This housing hangs under the edge of a round turntable's deck. It holds two panel sockets and the controller board, and stiffens the 2 mm deck that closes it from above.

Measure from the turntable's axis and the deck's underside. Inward, it meets a drum of 162 mm radius. The sockets face outward, 30 mm either side of the middle and 23 mm below the deck. Each has a 23.8 mm body, 16 mm deep behind its 36 mm square flange, and four M3 screws on a 28 mm square. Their gaskets need a flat, rigid face.

The board is 90 × 96 mm with 3.2 mm holes on 82 × 88 mm, centred 224 mm out. Its plugs must be reached through a deck opening, 98 × 138 mm, centred 241 mm out. One 15 mm umbrella valve with a 3 mm stem, made for a 2.5 mm floor, must drain the lowest point.

Room: 140 mm wide, 60 mm below the deck, 345 mm out. IP65, -40 to +55 °C. We build 40 a year.

At 40 a year a casting tool doesn't pay, and folded sheet would be too thin for blind threads behind the sockets. So the box is milled from a 6061-T6 block, open at the top, and powder-coated except on its sealing faces, threads and socket bores, where the coat would fill the 0.1 mm of play a side.

It is 124 mm wide and 47 mm high, with its front 335 mm from the axis. The back is an arc that leaves 0.5 mm to the drum. Side walls are 3 mm and the floor is 2.5 mm, but the front is 9 mm. The M3 holes, 6.5 mm deep with their run-out, therefore never break through, and the gaskets lie on a stiff face.

Four posts carry the board 11 mm above the underside, which leaves 34 mm from its top to the deck. Six M4 threads in the rim fix the box: four in the thick corners, two in bosses halfway along the sides.

Three 3 mm holes in a row near the front serve the drain valve; the middle one holds its stem. That stem sets the floor's 2.5 mm: in a 2 mm floor it would be 0.5 mm too long, and the flap would hang loose and let dust in, which misses IP65.

The model, in CadQuery:

```python
"""Connector box."""

import cadquery as cq

PITCH = {2: 0.4, 3: 0.5, 4: 0.7, 5: 0.8, 6: 1, 6.35: 0.706, 8: 1.25, 10: 1.5, 12: 1.5, 32: 1.5}
DRUM_D = 324
DECK_Z = 828
RIB_Z = 781
BOX_W, BOX_FRONT, BOX_WALL, BOX_PANEL, BOX_FLOOR, BOX_POST = 124, -335, 3, 9, 2.5, 11  # the floor is as thick as the drain valve's stem needs
BOX_H = DECK_Z - RIB_Z
BOX_SCREWS = [(s * x, y) for s in (-1, 1) for x, y in ((56, -329), (56, -244), (56, -159))]
SOCKET_X = 30
SOCKET_Z = 805
SOCKET_BORE = 24
SOCKET_HOLES = 28
BOX_DRAIN_Y = -295
DRAIN_HOLE = 3
DRAIN_PITCH = 4.5
BOARD_MARGIN = 4
CONTROLLER, CONTROLLER_Y = (90, 96), -224


def corners_of(w, h, x=0, y=0):
    return [(x + sx * w / 2, y + sy * h / 2) for sx, sy in ((1, 1), (-1, 1), (-1, -1), (1, -1))]


def board_holes(size, y=0):
    return corners_of(size[0] - 2 * BOARD_MARGIN, size[1] - 2 * BOARD_MARGIN, y=y)


def drill(body, face, places, d, depth):
    return body.copyWorkplane(face).pushPoints(places).hole(d, depth)


def tap(body, face, places, size, depth):
    """A blind thread, with the tapping drill's run-out below it."""
    body = drill(body, face, places, size, depth)
    return drill(body, face, places, round(size - PITCH[size], 1), depth + 2 * PITCH[size])


SOCKET_FACE = cq.Workplane("XZ", origin=(0, BOX_FRONT, SOCKET_Z - RIB_Z))
SOCKETS = [(-SOCKET_X, 0), (SOCKET_X, 0)]
SOCKET_SCREWS = [p for x, y in SOCKETS for p in corners_of(SOCKET_HOLES, SOCKET_HOLES, x, y)]
DRAIN_HOLES = [(k * DRAIN_PITCH, 0) for k in (-1, 0, 1)]  # the middle one holds the valve's stem


def box_outline():
    return (
        cq.Workplane("XY", origin=(0, BOX_FRONT, 0))
        .box(BOX_W, -BOX_FRONT - 100, BOX_H, centered=(True, False, False))
        .cut(cq.Workplane("XY").circle(DRUM_D / 2 + 0.5).extrude(BOX_H))
        .edges("|Z").edges("<Y").fillet(6)
        .edges("|Z").edges(">Y").fillet(2)
    )


def box_room():
    top = BOX_FLOOR + BOX_H
    wall_x = BOX_W / 2 - BOX_WALL
    post_y = BOX_SCREWS[1][1]
    return (
        cq.Workplane("XY", origin=(0, BOX_FRONT + BOX_PANEL, BOX_FLOOR))
        .box(2 * wall_x, -BOX_FRONT - 100, BOX_H, centered=(True, False, False))
        .cut(cq.Workplane("XY").circle(DRUM_D / 2 + 0.5 + BOX_WALL).extrude(top))
        .edges("|Z").fillet(16)
        .cut(cq.Workplane("XY").pushPoints(BOX_SCREWS[1::3]).circle(5.5).extrude(top))
        .edges("|Z")
        .filter(lambda e: abs(e.Center().x) > wall_x - 0.01 and abs(e.Center().y - post_y) < 5.5)
        .fillet(6.5)
    )


def make_connector_box():
    """Carries the two sockets and the controller; origin on the centre line, at the box's underside."""
    posts = board_holes(CONTROLLER, CONTROLLER_Y)
    box = (
        box_outline()
        .cut(box_room())
        .union(cq.Workplane("XY").pushPoints(posts).circle(3.5).extrude(BOX_POST))
    )
    box = tap(box, cq.Workplane("XY", origin=(0, 0, BOX_POST)), posts, 3, 7)
    box = tap(box, cq.Workplane("XY", origin=(0, 0, BOX_H)), BOX_SCREWS, 4, 10)
    box = drill(box, SOCKET_FACE, SOCKETS, SOCKET_BORE, BOX_PANEL + 1)
    box = tap(box, SOCKET_FACE, SOCKET_SCREWS, 3, 5.5)
    floor = cq.Workplane("XY", origin=(0, BOX_DRAIN_Y, BOX_FLOOR))
    return drill(box, floor, DRAIN_HOLES, DRAIN_HOLE, BOX_FLOOR)


result = make_connector_box()
```
